Propeller blades on our drone swing freely on their hub, so they can fold. Each is held by an M6 screw that clamps an upper strap to a lower hub plate. We need the piece on that screw which the blade turns on.

Stacked up from the hub plate: a 0.5 mm washer, the blade's root of 9 mm, another 0.5 mm washer, a 1 mm shim, and a wave spring that must work in a gap of 0.4 mm. The blade's eye is 12.1 mm, the shim's bore 12.0 mm.

However hard the screw is tightened, the blade must stay free to swing against light friction. At top speed it pulls outward with about 4 kN. There is spray mist and no grease. 16,000 a year.

The screw has to be tight and the blade loose, so the bush carries the clamping and sets the gap. Its length is the whole stack: 0.5 + 9 + 0.5 + 1 + 0.4 = 11.4 mm. The spring then always works at 0.4 mm, whatever the torque on the screw.

The outside is 11.9 mm, which passes the shim and gives the blade 0.2 mm of play. The pull of 4 kN spreads over 11.9 × 9 mm, a mean of 37 MPa. On a bare 6 mm screw it would be 74 MPa, and the threads would chew the plastic eye.

The bore is 6.1 mm, so the screw centres the bush closely. Brass turns quickly from bar, doesn't rust in the mist and runs dry against the blade. One end has a 0.3 mm chamfer for threading on the washers.

The model, in build123d:

```python
"""Blade bush."""

import math
from build123d import *

BLADE_ROOT = 9
BLADE_WASHER, BLADE_SHIM, BLADE_BUSH, WAVE_GAP = 0.5, 1, 12, 0.4  # the blade's lift can press the wave washer flat without setting it
BLADE_STACK = BLADE_ROOT + 2 * BLADE_WASHER + BLADE_SHIM + WAVE_GAP
Z = Vector(0, 0, 1)


def polygon(points, mode=Mode.ADD):
    clockwise = sum(a[0] * b[1] - a[1] * b[0] for a, b in zip(points, [*points[1:], points[0]])) < 0
    Polygon(*(points[::-1] if clockwise else points), align=None, mode=mode)


def turned(profile, at=(0, 0, 0), along=Z, mode=Mode.ADD):
    """A profile of (radius, height), revolved."""
    with BuildPart() as feature:
        with BuildSketch(Plane.XZ):
            polygon(profile)
        revolve(axis=Axis.Z)
    add(Plane(Vector(at), z_dir=along).location * feature.part, mode=mode)


def bush(d, bore, length, lead=0.3, angle=45):
    with BuildPart() as piece:
        turned([(bore / 2, 0), (d / 2, 0), (d / 2, length - lead / math.tan(math.radians(angle))), (d / 2 - lead, length), (bore / 2, length)])
    return piece.part


BLADE_SLEEVE = (BLADE_BUSH - 0.1, 6.1, BLADE_STACK)

result = bush(*BLADE_SLEEVE)
```
